- Carries the tyre of one driven wheel on a slow indoor rover, in full public view; a spoked look is wanted.
- Datum: the outer face of the wheel hub's 68 mm flange. A 26 mm boss runs 12 mm outward from it, and a 38 mm cap must bear on the boss's end. Four M6 screws come through the flange from inboard, on a 50 mm circle.
- Tyre: foam-filled, 250 by 84 mm, bore 180 mm, 76 mm across the beads, its middle 18 mm inboard of the datum. It is too stiff to lever over a lip.
- A loose ring closes the inboard side, 55 mm inboard of the datum: six M4 screws on a 162 mm circle, pilot 171.5 mm, 3 mm deep, with a notch 11.6 mm wide at each screw to pass a boss.
- A 42 mm bearing housing reaches in from inboard to 10 mm short of the datum.
- Load: 343 N radial in a jolt, 10 N m of torque.
- Dry; four a year.

The tyre can't be levered on, so the rim has one fixed lip, outboard, and is open inboard for the loose ring. Four a year won't pay for a mould, and sintered PA12 gives spokes, barrel and bosses in one piece.

The seat is 180 mm across and 74 mm long. Against 76 mm of bead, each lip presses 1 mm into the rubber, and that grip carries the torque.

Six spokes, 19 mm wide and about 12 mm thick, join hub and barrel. If two level spokes took the whole load, 172 N × 54 mm on 710 mm³ is 13 MPa, against some 45 MPa for PA12. A flute runs along each.

The barrel wall is 4 mm and clears the housing easily. Holes 7 mm wide and 10 mm deep take M6 inserts from the hub side. Six bosses in line with the spokes take the ring's M4 inserts. The hub face stops 0.2 mm short of the boss's end, so the cap bears on metal.

The part in FreeCAD (millimetres):

```python
"""Drive rim. z counts outward from the face that bears on the hub. The tyre slides on from the inboard side, where the rim ring closes the seat."""

import math
import FreeCAD as App
import Part
from FreeCAD import Vector

UP = Vector(0, 0, 1)
WHEEL_Y = 238
RIM_R, RIM_LIP_R, RIM_WALL, RIM_W, RIM_LIP, RIM_HUB_R, RIM_HUB_T, SPOKES, SPOKE_W = 90, 94, 4, 80, 3, 32, 12, 6, 19
RING_PCD = 162
RING_BOSS = 11
HOUSING_END = 246
HUB_NOSE = 2
HUB_Y, HUB_FLANGE, HUB_T, HUB_BOSS, HUB_PCD = HOUSING_END + HUB_NOSE, 68, 8, 26, 50
RIM_Y = HUB_Y + HUB_T


def sin(degrees):
    return math.sin(math.radians(degrees))


def cos(degrees):
    return math.cos(math.radians(degrees))


def circle_of(pcd, count=4, start=45):
    return [(pcd / 2 * cos(start + 360 * k / count), pcd / 2 * sin(start + 360 * k / count)) for k in range(count)]


def half_section(*corners):
    """The half section of a round piece from (diameter, z) corners; a third number chamfers that corner."""
    points, spots = [], [Vector(c[0] / 2, 0, c[1]) for c in corners]
    for k, (corner, spot) in enumerate(zip(corners, spots)):
        beside = (spots[k - 1], spots[(k + 1) % len(spots)])
        points += [spot + (other - spot).normalize() * corner[2] for other in beside] if len(corner) > 2 else [spot]
    return Part.Face(Part.makePolygon(points + points[:1]))


def holes(places, d, depth, z=0):
    """Cutters that reach up from z."""
    return [Part.makeCylinder(d / 2, depth, Vector(x, y, z)) for x, y in places]


def insert_holes(places, d, length, z=0):
    """Seats for heat-set inserts, with room for the screw's tip."""
    return holes(places, d + 1, length + 3, z)


def per_spoke(shape):
    """Copies of a shape drawn along +x, one for each spoke."""
    return [shape.rotated(Vector(0, 0, 0), UP, 360 * k / SPOKES) for k in range(SPOKES)]


RING_SCREWS, RING_Y = circle_of(RING_PCD, SPOKES, 0), WHEEL_Y - RIM_W / 2 + RIM_LIP

outer, inner = WHEEL_Y + RIM_W / 2 - RIM_Y, RING_Y - RIM_Y
seat, lip, barrel, face = 2 * RIM_R, 2 * RIM_LIP_R, 2 * (RIM_R - RIM_WALL), RIM_HUB_T - 0.2

rim = half_section(
    (HUB_BOSS + 0.4, 0, 0.8), (HUB_FLANGE + 2, 0), (barrel, 5), (barrel, inner), (seat, inner, 1),
    (seat, outer - RIM_LIP), (lip, outer - RIM_LIP), (lip, outer, 1), (barrel + 3, outer), (barrel, outer - 5), (2 * RIM_HUB_R, face),
    (HUB_BOSS + 0.4, face)).revolve(Vector(0, 0, 0), UP, 360)

height, base = outer + 2, Vector(0, 0, -1)
windows = Part.makeCylinder(barrel / 2 - 0.5, height, base).cut(Part.makeCylinder(RIM_HUB_R, height, base))
windows = windows.cut(per_spoke(Part.makeBox(RIM_R, SPOKE_W, height, Vector(0, -SPOKE_W / 2, -1))))
windows = [w.makeFillet(5, [e for e in w.Edges if e.BoundBox.ZLength > height / 2]) for w in windows.Solids]
rim = rim.cut(windows)

# a flute along each spoke
r, z = (SPOKE_W - 10) / 2, face - 2
start, end = RIM_HUB_R + 4 + r, barrel / 2 - 4 - r
flute = Part.Face(Part.Wire([
    Part.makeLine(Vector(start, -r, z), Vector(end, -r, z)),
    Part.Arc(Vector(end, -r, z), Vector(end + r, 0, z), Vector(end, r, z)).toShape(),
    Part.makeLine(Vector(end, r, z), Vector(start, r, z)),
    Part.Arc(Vector(start, r, z), Vector(start - r, 0, z), Vector(start, -r, z)).toShape(),
])).extrude(UP * outer)
rim = rim.cut(per_spoke(flute))

rim = rim.cut(holes(circle_of(HUB_PCD), 7, 10))  # M6 inserts

# a boss behind each spoke
r, start, end = RING_BOSS / 2, RING_PCD / 2, barrel / 2 + 1
boss = Part.Face(Part.Wire([
    Part.makeLine(Vector(start, -r, inner), Vector(end, -r, inner)),
    Part.makeLine(Vector(end, -r, inner), Vector(end, r, inner)),
    Part.makeLine(Vector(end, r, inner), Vector(start, r, inner)),
    Part.Arc(Vector(start, r, inner), Vector(start - r, 0, inner), Vector(start, -r, inner)).toShape(),
])).extrude(UP * 14)
rim = rim.fuse(per_spoke(boss)).removeSplitter()
rim = rim.cut(insert_holes(RING_SCREWS, 4, 6, inner))

result = rim.removeSplitter()
Part.show(result)
```
